Grease ports behind the sheet floor of a motor pan are reached through an opening of 128 x 108 mm, which must be closed against weld spatter between services. From the middle of the opening, four M4 threads lie 50 mm out along its long side and 65 along its short side; the floor is 168 mm wide, lies 238 mm from the axis about which the pan swings, and nothing may reach beyond 265 mm from that axis. Fitters take the lid off by hand on 200 machines a year.

A flat plate is enough, since it only keeps spatter out and carries no load. It is laser cut from 1.5 mm sheet with its four holes, and needs no bend.

At 150 mm square it overlaps the opening by 11 mm on two sides and 21 on the others, and stays within the 168 mm floor. Beyond each 4.5 mm hole 7.75 mm of metal is left. The holes give the M4 screws half a millimetre of play.

Its corners swing at √(240² + 75²) = 251 mm, well inside the limit, and so does a low screw head. The corners are rounded to 6 mm and the edges tumbled before painting, because the lid is handled at every service.

CAD program (FreeCAD, mm):

```python
"""Pan hatch."""

import FreeCAD as App
import Part
from FreeCAD import Vector

GAUGE_16 = 1.52
CLEAR = {3: 3.4, 4: 4.5, 5: 5.5, 6: 6.6, 8: 9, 10: 11, 12: 13.5, 16: 18}


def corners(dx, dy, x=0, y=0):
    return [(x + i * dx / 2, y + j * dy / 2) for i, j in ((1, 1), (-1, 1), (-1, -1), (1, -1))]


def make_cover_plate(size, t, spots, d):
    width, height = size
    plate = Part.makeBox(width, height, t, Vector(-width / 2, -height / 2, 0))
    plate = plate.makeFillet(6, [e for e in plate.Edges if e.BoundBox.ZLength > t / 2])
    holes = [Part.makeCylinder(CLEAR[d] / 2, t + 1, Vector(x, y, -0.5)) for x, y in spots]
    return plate.cut(holes)


HATCH_SIZE = (150, 150)
HATCH_SCREWS = corners(100, 130)

result = make_cover_plate(HATCH_SIZE, GAUGE_16, HATCH_SCREWS, 4)
Part.show(result)
```
